- Closes the round window in a robot's hollow upper arm through which the shoulder joint's bolts are tightened. Fitters open it for repairs.
- Datum: centre of the window.
- Window: 140 mm in diameter. Round it is a flat machined lip, 165 mm outside.
- Six M4 threads, 9 mm deep, lie evenly on a 151 mm circle.
- A rubber ring, 1.2 mm thick when squeezed, lies between lip and lid.
- It carries no load but the squeeze of that ring. It swings with the arm, so it should be light.
- Coolant mist and chips outside; cables behind it.
- 400 a year.

A flat disc does this job, so it is laser-cut from aluminium sheet and powder-coated against the coolant. No forming or machining follows.

At 162 mm it overlaps the window by 11 mm all round and stays 1.5 mm inside the lip's edge, where it cannot catch. The 151 mm screw circle runs along the middle of that overlap, so the rubber is pressed on both sides of each screw. The holes are 4.5 mm, which lets six M4 screws find their threads without fitting.

The screws are 75.5 mm apart, and the sheet between them has to press the ring without bowing much. 3 mm is chosen for that. The lid then weighs about 0.17 kg; the same disc in steel would be nearly three times as heavy.

The model, in CadQuery:

```python
"""Shoulder lid."""

import math
import cadquery as cq


def ring(d, count, first=0.0, at=(0, 0)):
    """Points evenly spaced on a circle of diameter d."""
    turns = [math.radians(first + 360 * k / count) for k in range(count)]
    return [(at[0] + d / 2 * math.cos(t), at[1] + d / 2 * math.sin(t)) for t in turns]


CLEAR = {3: 3.4, 4: 4.5, 5: 5.5, 6: 6.6, 8: 9, 10: 11, 12: 13.5, 16: 18}
ARM_LOW_WINDOW = 140
LID_RIM = 11
LID_T = 3


def lid_screws(window, count):
    return ring(window + LID_RIM, count, 180 / count)


window = ARM_LOW_WINDOW
count = 6
t = LID_T

result = (
    cq.Workplane("XY")
    .circle(window / 2 + LID_RIM)
    .pushPoints(lid_screws(window, count))
    .circle(CLEAR[4] / 2)
    .extrude(t)
)
```
